Both ends of an outdoor light bar need closing against hosing, IP66; that makes 60,000 pieces a year.

The bar is an aluminium profile, 44 x 56 mm, with sides bowed to 200 mm radius. Datum: the centre of its sawn end. A silicone gasket, 3 mm thick when free, covers the rim of that end, with an opening 32.4 mm wide from 25.6 mm below centre to 20.6 mm above, and must be squeezed to 2.4 mm, no more, however hard the screws are driven. The screws are ST2.9 x 16 with sealing washers 6 mm wide and 1 mm thick, and enter ports at (±17.9, 17) and (±16.3, -24.7). The metal round each port, about 5 mm across, can take load. So can two floor ribs, 1.4 mm thick, at 10.5 mm either side of centre and from 22.2 mm below it downward. A rail groove, 3 mm deep, runs along each side of the profile from 19.5 to 21.5 mm below centre.

Across the top, from 23.6 to 27.6 mm above centre and 37 mm wide, wet glazing silicone must bond to your part. You may stand out 15 mm past the profile's end, and 3 mm round it. Screw heads shouldn't protrude.

A hard stop is what protects the gasket, so I cast four of them into the floor, each 2.4 mm high beside its screw. They land on the metal round the ports, the lower two also on the profile's floor ribs, and leave exactly the squeezed thickness. The gasket is cut away 0.5 mm clear of them.

The cap is an A380 die casting with a straight pull, tumbled and powder coated all over. A skirt overlaps the profile by 4 mm and shields the gasket from a direct jet, except at the two rail grooves: they run out under the skirt, and there the squeezed gasket alone must keep a jet out, so the IP66 test must also aim along them. The skirt has 0.25 mm of play at the floor and 0.7 mm at its edge, which gives the core its draft and lets the cap find the profile. The flat floor also takes the silicone's bond.

The outer face is recessed to leave a plate 2 mm thick, close to the skirt's 1.3 to 1.6 mm between the side grooves, which run along the pull. The cap stands out 10 mm. Its counterbores, 6.4 mm wide, sink the washers and heads, and leave 9.5 mm of each screw in its port.

CAD program (CadQuery, mm):

```python
"""End cap. Its axis is z, from the skirt's edge outward; the profile's sawn end lies at z = 4.

Sections are given as the bar's (y, z), across and up from its centre, and drawn here on x and y.
"""

from math import radians, sqrt, tan
import cadquery as cq

WIDTH = 44
HEIGHT = 56
BOW = 200  # radius of the sides
GROOVES = 9
GROOVE_PITCH = 4
PORTS = [(17.9, 17), (16.3, -24.7)]
CAP_L, CAP_GROW, CAP_CORNER, CAP_EDGE = 14, 2, 2.5, 1
SKIRT, SKIRT_PLAY, SKIRT_FLARE, CAP_PLATE = 4, 0.25, 0.45, 2
CAP_GROOVE_L, CAP_GROOVE_R = 10.5, (0.7, 1)
RECESS = [(14.5, 26.5), (12.5, 12.5), (20, 11), (20, -17), (13, -20.5), (10, -26.5)]
RECESS_CORNER, COUNTERBORE, SCREW_SEAT, CAP_HOLE = 2.5, 6.4, 9.5, (3.2, 4.1)
DRAFT_OUT, DRAFT_IN = 1.5, 5
GASKET_GAP = 2.4
STOPS = [(15.3, 17, 3.4, 7), (12.2, -23.4, 6, 3.6)]  # y, z, width, height: each screw draws one of these onto its port
STOP_ROOT = 0.5
TOP = HEIGHT / 2
GROOVE_ZS = [(k - (GROOVES - 1) / 2) * GROOVE_PITCH for k in range(GROOVES)]
CAP_SCREWS = [(side * y, z) for y, z in PORTS for side in (1, -1)]


def side_y(z, grow=0):
    """Half the bar's width at height z."""
    return WIDTH / 2 - BOW + sqrt((BOW + grow) ** 2 - z**2)


def mirrored(half):
    return [*half, *((-y, *rest) for y, *rest in reversed(half))]


def barrel(grow, corner):
    """The bar's bow-sided outline, grown all round."""
    z = TOP + grow
    y = side_y(z, grow)
    outline = cq.Sketch()
    for s in (1, -1):
        outline = outline.arc((s * y, -s * z), (s * side_y(0, grow), 0.0), (s * y, s * z))
        outline = outline.segment((s * y, s * z), (-s * y, s * z))
    return outline.assemble().reset().vertices().fillet(corner).reset()


def stop_outlines():
    stops = cq.Sketch()
    for y, z, width, height in STOPS:
        stops = stops.push([(y, z), (-y, z)]).rect(width, height).reset()
    return stops.vertices().fillet(0.9).reset()


def cones(points, z, bottom_radius, top_radius, height):
    """Upright cones that stand at height z."""
    cone = cq.Solid.makeCone(bottom_radius, top_radius, height)
    return cq.Workplane("XY", origin=(0, 0, z)).pushPoints(points).eachpoint(cone)


def cap_socket():
    """The room inside the cap's skirt, with the stops that meet the ends of the screw ports, and the screws' holes."""
    floor = SKIRT + GASKET_GAP
    socket = (
        cq.Workplane("XY")
        .placeSketch(
            barrel(SKIRT_PLAY + SKIRT_FLARE, 0.8 + SKIRT_FLARE),
            barrel(SKIRT_PLAY, 0.8).moved(cq.Location(cq.Vector(0, 0, floor))),
        )
        .loft()
        .faces(">Z")
        .edges()
        .fillet(0.5)
    )
    stops = (
        cq.Workplane("XY", origin=(0, 0, floor))
        .placeSketch(stop_outlines())
        .extrude(-GASKET_GAP, taper=2 * DRAFT_IN)
    )
    socket = socket.cut(stops)
    roots = [e for wire in socket.faces(">Z").val().innerWires() for e in wire.Edges()]
    socket = socket.newObject(roots).fillet(STOP_ROOT)
    return socket.union(cones(CAP_SCREWS, SKIRT, CAP_HOLE[1] / 2, CAP_HOLE[0] / 2, SCREW_SEAT - SKIRT))


def cap_outside():
    floor = SKIRT + GASKET_GAP
    cap = (
        cq.Workplane("XY")
        .placeSketch(barrel(CAP_GROW, CAP_CORNER))
        .extrude(CAP_L, taper=DRAFT_OUT)
        .faces(">Z")
        .edges()
        .fillet(CAP_EDGE)
    )
    points = mirrored(RECESS)[::-1]
    outline = cq.Sketch().polygon([*points, points[0]]).vertices().fillet(RECESS_CORNER).reset()
    recess = (
        cq.Workplane("XY", origin=(0, 0, CAP_L))
        .placeSketch(outline)
        .extrude(floor + CAP_PLATE - CAP_L, taper=DRAFT_IN)
    )
    cap = cap.cut(recess).faces("|Z").faces(">Z[-2]").edges().fillet(CAP_EDGE)
    grooves = [(s * side_y(z, CAP_GROW), z) for z in GROOVE_ZS for s in (1, -1)]
    cap = cap.cut(cones(grooves, CAP_L - CAP_GROOVE_L, *CAP_GROOVE_R, CAP_GROOVE_L))
    flare = tan(radians(DRAFT_IN))
    depth = CAP_L - SCREW_SEAT
    return cap.cut(cones(CAP_SCREWS, SCREW_SEAT, COUNTERBORE / 2, COUNTERBORE / 2 + flare * depth, depth))


result = cap_outside().cut(cap_socket())
```
